- Holds a keyed hub on the end of a drive shaft, with one central M8 screw.
- One pattern must serve five places in a palletizer: hubs with bores of 35, 25 and 20 mm. Each shaft ends 1 mm inside its hub.
- In the 35 mm hub the keyway reaches 20.8 mm from the axis, and the key must not wander out.
- At one place it turns inside a round opening of 46 mm.
- The screw clamps with 3 kN and is secured with threadlocker. The endwise load on a hub stays under 500 N.
- Indoors, some damp.
- 300 a year.

Two limits set the diameter. The deepest keyway is 10 mm wide, so its corners lie √(20.8² + 5²) = 21.4 mm from the axis. To cover them the washer must exceed 42.8 mm, and to turn in the tightest opening it must stay below 46. I take 44 mm, which leaves 1 mm all round there.

On the 35 mm bore only a narrow ring supports the washer, so it bends like a small round plate. At 5 mm thick and 3 kN the stress at the hole's rim is about 2.2 x 3,000 / 5² = 264 MPa. C45 bears that. The full preload of an M8 screw would be more than five times as high and would dish the washer, so the tightening torque must be kept down.

The washer is turned from bar, faced on both sides so that it sits flat, and zinc-plated. Both rims have a 0.5 mm chamfer, and the hole is 9 mm.

CAD program (CadQuery, mm):

```python
"""End washer."""

import cadquery as cq

CLEAR = {4: 4.5, 5: 5.5, 6: 6.6, 8: 9, 10: 11, 12: 13.5, 16: 17.5}  # ISO 273, medium
LEAD_IN = 0.5
END_WASHER_D = 44
END_WASHER_T = 5


def make_end_washer():
    return (
        cq.Workplane("XY")
        .circle(END_WASHER_D / 2)
        .extrude(END_WASHER_T)
        .faces("<Z or >Z")
        .edges()
        .chamfer(LEAD_IN)
        .cut(cq.Workplane("XY").circle(CLEAR[8] / 2).extrude(END_WASHER_T))
    )


result = make_end_washer()
```
